Push button of a hand-held grinder, pressed by thumb or finger. Depths count inward from the handle's skin at the button's centre.

- Panel in front: 1 mm thick, curved to the handle's 39 mm diameter, with a 10.8 mm hole for this part. On its back, 15.6 mm below the centre, stands a 1.4 mm peg whose end is formed into a head 2.4 across, between depths 1.6 and 2.2.
- Handle wall behind the panel: an opening 11.1 mm square, with a channel 6.1 wide running to 17.95 below the centre.
- Tactile switch on the centre line: plunger 3.5 mm across, top at depth 2.86, stroke 0.25, force 2.6 N. Its height varies by 0.1, and its carrier can shift by 0.15.
- Wanted: no rattle, no pressure on the switch at rest, action within 0.5 mm and below 3 N.
- Dust, no water. 100,000 pieces yearly.

The switch's height and its carrier can together come 0.1 + 0.15 = 0.25 mm nearer. A stem that allowed for both would stop 0.25 mm short of the plunger. With the carrier 0.15 mm away and a switch 0.1 mm low, a press at the centre would then take 0.25 + 0.15 + 0.1 + 0.25 = 0.75 mm, which is 0.25 too much. So the carrier has to sit without play. Its designer is asked for crush ribs on its front and back, at two heights so that it can't tilt. Each stands 0.23 mm high, which is 0.08 mm tight in the 0.15 mm gap. Without them, the stem could press the switch in by up to 0.15 mm at rest.

With the carrier held, the stem stops only 0.1 mm short. That covers the switch's height, and a press at the centre takes 0.1 + 0.1 + 0.25 = 0.45 mm at most. A press on the rim still goes past the limit: it tilts the button about the far edge of its flange, so the rim moves about twice as far as the stem, up to 0.9 mm.

Spring, button and foot are one ABS moulding. Two arms, 1.2 × 1 mm and 8 long, add about 0.3 N at 0.5 mm, which makes 2.9 N in all, with 10 MPa at their roots. At the 0.75 mm that a loose carrier and the shorter stem to allow for it could cost, they would add nearly 0.5 N, and the 3.1 N in all would be over the limit too. The foot has a hole and a pocket for the panel's peg and its head.

A flange behind the panel stops the button from coming out. It is 10.8 mm square, so its corners catch behind the round hole while its sides still pass the handle's opening.

The face stands 0.3 mm proud, with a dish 0.5 deep for the fingertip and a moulded power symbol.

CAD program (CadQuery, mm):

```python
"""Button."""

import cadquery as cq

PLAY = 0.15
ROOT_R = 0.4
RIB = 1
BASE_D = 40.5
BASE_H = 3.5
NECK_D, NECK_Z = 37, 116
BUTTON_D, BUTTON_Z, BUTTON_PROUD, DISH_D, DISH_DEEP = 10.5, 48, 0.3, 8.5, 0.5
SYMBOL_D, SYMBOL_LINE, SYMBOL_DEEP = 4.5, 0.6, 0.2
PANEL_T = 1
FLANGE_W, FLANGE_R, SKIRT_H, STEM_D, IDLE = 10.8, 1.5, 2.6, 2.4, 0.1  # the button has IDLE of free travel before it meets the switch, for the scatter of the switch's height
ARM_W, ARM_T, ARM_L, FOOT_W, FOOT_L = 1.2, 1, 8, 5.8, 4.4  # the two spring arms of the button, and their foot
PEG_D = 1.4
PEG_HEAD_D = 2.4
BOARD_T = 1.2
BOARD_Y = -10.5
SWITCH_H = 5
SWITCH_Y = BOARD_Y - BOARD_T - SWITCH_H
ARM_ROOT = FLANGE_W / 2 + ARM_L  # below the button's centre
PEG_Y = -ARM_ROOT - FOOT_L / 2


def handle_r(z):
    return (BASE_D + (NECK_D - BASE_D) * (z - BASE_H) / (NECK_Z - BASE_H)) / 2


FRONT_Y = -handle_r(BUTTON_Z)  # the handle's face at the button


def section(*points):
    """A half section through (radius, height) points; a third number rounds that corner."""
    outline = [p[:2] for p in points]
    half = cq.Sketch().polygon(outline + outline[:1]).reset()
    for p in points:
        if p[2:]:
            half = half.vertices(cq.selectors.NearestToPointSelector((p[0], p[1], 0))).fillet(p[2]).reset()
    return half


def barrel(inset=0):
    """The handle's cone, so far under its skin, in the button's frame."""
    low, high = BASE_H - BUTTON_Z, NECK_Z - BUTTON_Z
    return (
        cq.Workplane("XY", origin=(0, 0, FRONT_Y))
        .polyline([(0, low), (BASE_D / 2 - inset, low), (NECK_D / 2 - inset, high), (0, high)])
        .close()
        .revolve(360, (0, 0, 0), (0, 1, 0))
    )


out, core, dish = BUTTON_D / 2, BUTTON_D / 2 - RIB, BUTTON_PROUD - DISH_DEEP
back, stem, dish_r = dish - SYMBOL_DEEP - RIB, FRONT_Y - SWITCH_Y + IDLE, DISH_D**2 / 8 / DISH_DEEP + DISH_DEEP / 2

# a flange and a foot that bear on the back of the panel
flange = (
    cq.Workplane("XY", origin=(0, 0, -SKIRT_H))
    .rect(FLANGE_W, FLANGE_W)
    .extrude(SKIRT_H)
    .edges("|Z")
    .fillet(FLANGE_R)
    .cut(cq.Workplane("XY", origin=(0, 0, -SKIRT_H)).circle(out - RIB / 2).extrude(SKIRT_H))
)
foot = (
    cq.Workplane("XY", origin=(0, PEG_Y, -SKIRT_H))
    .rect(FOOT_W, FOOT_L)
    .extrude(SKIRT_H)
    .edges("|Z and <Y")
    .fillet(RIB)
)
button = flange.union(foot).intersect(barrel(PANEL_T))

# spring arms
arms = (
    cq.Workplane("XY", origin=(0, -ARM_ROOT + ARM_L / 2, -SKIRT_H))
    .rarray(FOOT_W - ARM_W, 1, 2, 1)
    .rect(ARM_W, ARM_L)
    .extrude(ARM_T)
)
button = button.union(arms).edges("|X").edges(">Z").fillet(ARM_T / 4)

button = (
    button.copyWorkplane(cq.Workplane(cq.Plane((0, PEG_Y, -SKIRT_H), (1, 0, 0), (0, 0, -1))))
    .pushPoints([(0, 0)])
    .cboreHole(PEG_D + 0.1, PEG_HEAD_D + 2 * PLAY, ARM_T)
)

cap = (
    cq.Workplane("XZ")
    .placeSketch(
        section((0, stem), (STEM_D / 2, stem), (STEM_D / 2, back, ROOT_R), (core / 2, back), (core, back + DISH_DEEP, ROOT_R),
                (core, -SKIRT_H), (out, -SKIRT_H), (out, BUTTON_PROUD, 0.4), (0, BUTTON_PROUD))
    )
    .revolve(360, (0, 0, 0), (0, 1, 0))
)
button = button.union(cap).cut(cq.Workplane("XZ", origin=(0, 0, dish + dish_r)).sphere(dish_r))

# moulded relief in the dish
floor = dish - SYMBOL_DEEP
symbol = (
    cq.Workplane("XY", origin=(0, 0, floor))
    .circle(SYMBOL_D / 2)
    .circle(SYMBOL_D / 2 - SYMBOL_LINE)
    .extrude(DISH_DEEP)
    .cut(cq.Workplane("XY", origin=(0, SYMBOL_D / 3, floor)).rect(3 * SYMBOL_LINE, SYMBOL_D / 2).extrude(DISH_DEEP))
    .union(
        cq.Workplane("XY", origin=(0, SYMBOL_D / 3, floor))
        .slot2D(SYMBOL_D / 2 + SYMBOL_LINE, SYMBOL_LINE, 90)
        .extrude(DISH_DEEP)
    )
)

result = button.cut(symbol)
```
